- Closes the upper end of a fuse tube, so that arc gas leaves at the other end, and clamps the fuse link's head.
- Screws on a spigot: M22 x 1.5 outside thread, 10 mm long, of which the 3 mm next to its shoulder are a thread relief. The shoulder is 36 mm across.
- The link's button, 19 mm across and 2 mm thick, lies on the spigot's end face and must be pressed tight, since it carries 100 A into the spigot.
- Load: gas pressure through a 13 mm bore during a fault of up to 6.3 kA.
- Removed by hand each time a link is replaced, after years in rain and frost.
- 3,000 a year.

The cap is round and has an inside thread, so it is turned complete from bar. Free-cutting brass suits the thread and doesn't rust on to its spigot.

What matters is that the floor meets the button before the skirt meets the shoulder. The skirt is 11 mm deep: 2 mm go over the button and 9 mm over the spigot, which leaves a 1 mm gap at the shoulder. All the tightening force therefore goes into the button.

A 3 mm relief under the floor lets the threading tool run out. About 6 mm of thread engage, or four turns. The floor is 3 mm thick, and the skirt, at 28 mm outside, has 3 mm of wall over the thread. A 32 mm rim, 6 mm high, gives the fingers a larger diameter to turn. On a smooth rim, wet or gloved fingers would slip, both in pressing the button tight and in freeing a cap that has sat for years. The rim therefore has a straight knurl of 1.6 mm pitch, all round and over its whole cylindrical height: 63 grooves, 0.6 mm deep. The gas pressure has still to be proved by a breaking test.

CAD program (OpenSCAD, mm):

```openscad
// Cap. The origin is the middle of the floor, which bears on the link's button.

$fn = 96;

CAP_D = 28;
CAP_RIM_D = 32;
CAP_RIM = 6;
CAP_LENGTH = 14;
CAP_THREAD = 22;
CAP_DEPTH = 11;
RELIEF = 3;
CHAMFER = 0.5;
KNURL_PITCH = 1.6;
KNURL_DEPTH = 0.6;

top = CAP_LENGTH - CAP_DEPTH;
thread = CAP_THREAD / 2;
grooves = round(PI * CAP_RIM_D / KNURL_PITCH);

module section() {
    polygon([
        [0, 0],
        [thread + 0.2, 0],
        [thread + 0.2, -RELIEF],
        [thread, -RELIEF],
        [thread, -CAP_DEPTH],
        [CAP_D / 2 - CHAMFER, -CAP_DEPTH],
        [CAP_D / 2, -CAP_DEPTH + CHAMFER],
        [CAP_D / 2, top - CAP_RIM - 2],
        [CAP_RIM_D / 2, top - CAP_RIM],
        [CAP_RIM_D / 2, top - CHAMFER],
        [CAP_RIM_D / 2 - CHAMFER, top],
        [0, top]
    ]);
}

// Straight 90 degree grooves, which run out at both ends of the rim.
module knurl() {
    translate([0, 0, top - CAP_RIM - 1])
        linear_extrude(height = CAP_RIM + 2)
            for (i = [0 : grooves - 1])
                rotate(i * 360 / grooves)
                    translate([CAP_RIM_D / 2 - KNURL_DEPTH, 0])
                        rotate(-45) square(KNURL_PITCH);
}

module cap() {
    difference() {
        rotate_extrude() section();
        knurl();
    }
}

cap();
```
